Inside a robot's forearm this hollow shaft takes the roll drive from a gear at the rear to a reducer at the front, with a 40 mm shaft turning inside it. Heights run forward from the rear face of its ball bearing, 55 × 90 × 18 mm. The gear's hub, with a 54 mm bore and an 8 mm keyway, lies from −24 to 0. Lip seals 60 × 80 × 8 mm sit at 20 to 28 and at 613 to 621. The reducer's input sleeve, with a 55 mm bore and an 8 mm keyway, starts at 660 and is 75 mm deep. The forearm's bore narrows to 70 mm. Peak torque is about 38 N m, reversing, at up to 2,000 rpm; grease lies outside the seals. Quantity: 300 a year.

Torque hardly matters here: 38 N m gives about 2 MPa in the tube. The fits and the space between neighbours set the sizes. I start from drawn C45 tube and turn the ends. The 42 mm bore clears the inner shaft by 1 mm all round, and the 62 mm body clears the forearm by 4 mm.

Diameters step up from both ends towards the middle, so each part slides on from its own side. The gear sits on 54.06 mm with a press fit and a key, the bearing on 55.01 mm against a 60 mm shoulder that is also the rear seal's track. The front track is 54 mm long, and beyond it 45 mm of shaft enters the reducer's sleeve.

The tracks are hardened and ground with the fits, because seal lips wear soft steel. The keyways leave only 2 to 2.5 mm over the bore, acceptable at 1.4 kN on the key.

The model, in OpenSCAD:

```openscad
// Outer shaft, about Z, which runs forward. The rear face of its ball bearing, from which the brief counts, lies at z = 305.

$fn = 96;

CASE_FRONT = 315;
FIT = 0.04;  // comes off a spigot or shaft that slides into its seat
BEARING_PRESS = 0.01;  // goes onto the shaft (k5) or off the seat (M6) of a bearing; both together take 0.015 of a C3 bearing's clearance
HUB_PRESS = 0.06;  // goes onto a shaft that carries a pressed hub
KEY_WIDTH = 8;  // DIN 6885
KEY_HEIGHT = 7;
KEY_DEPTH = 4;  // in the shaft
BEARING_WIDTH = 18;  // 6011

REDUCER_BACK = 45;
J4_SEAT = 1010;
OUTER_D = 55;
OUTER_WHEEL_D = OUTER_D - 1;
OUTER_BEARING = CASE_FRONT - 10;
SLEEVE_FROM = J4_SEAT - REDUCER_BACK;
SHAFT_SEAL_D = 60;
OUTER_SHOULDER = OUTER_BEARING + BEARING_WIDTH;
SEAL_TRACKS = [[OUTER_SHOULDER, OUTER_SHOULDER + 14], [SLEEVE_FROM - 54, SLEEVE_FROM]];

rear = 282;
front = SLEEVE_FROM + 45;
body_d = 62;
bore = 42;
edge = 0.5;
eps = 0.01;

wheel_r = (OUTER_WHEEL_D + HUB_PRESS) / 2;
bearing_r = (OUTER_D + BEARING_PRESS) / 2;
seal_r = SHAFT_SEAL_D / 2;
sleeve_r = (OUTER_D - FIT) / 2;

// The section of the turned piece, as (r, z). Outer corners are chamfered.
OUTER_SHAFT = [
    [bore / 2 + edge, rear],
    [wheel_r - edge, rear],
    [wheel_r, rear + edge],
    [wheel_r, OUTER_BEARING],
    [bearing_r, OUTER_BEARING],
    [bearing_r, OUTER_SHOULDER],
    [seal_r - edge, SEAL_TRACKS[0][0]],
    [seal_r, SEAL_TRACKS[0][0] + edge],
    [seal_r, SEAL_TRACKS[0][1]],
    [body_d / 2, SEAL_TRACKS[0][1]],
    [body_d / 2, SEAL_TRACKS[1][0]],
    [seal_r, SEAL_TRACKS[1][0]],
    [seal_r, SEAL_TRACKS[1][1] - edge],
    [seal_r - edge, SEAL_TRACKS[1][1]],
    [sleeve_r, SLEEVE_FROM],
    [sleeve_r, front - edge],
    [sleeve_r - edge, front],
    [bore / 2 + edge, front],
    [bore / 2, front - edge],
    [bore / 2, rear + edge]
];

// A DIN 6885 key on the +X side of a shaft along Z.
module key(shaft, width, length, z) {
    translate([shaft / 2 - KEY_DEPTH, 0, z])
        rotate([0, 90, 0])
            linear_extrude(height = KEY_HEIGHT)
                hull()
                    for (side = [-1, 1])
                        translate([side * (length - width) / 2, 0])
                            circle(d = width);
}

difference() {
    rotate_extrude()
        polygon(OUTER_SHAFT);
    key(OUTER_WHEEL_D, KEY_WIDTH, 18, 293);
    key(OUTER_D, KEY_WIDTH, 18, SLEEVE_FROM + 22);
}
```
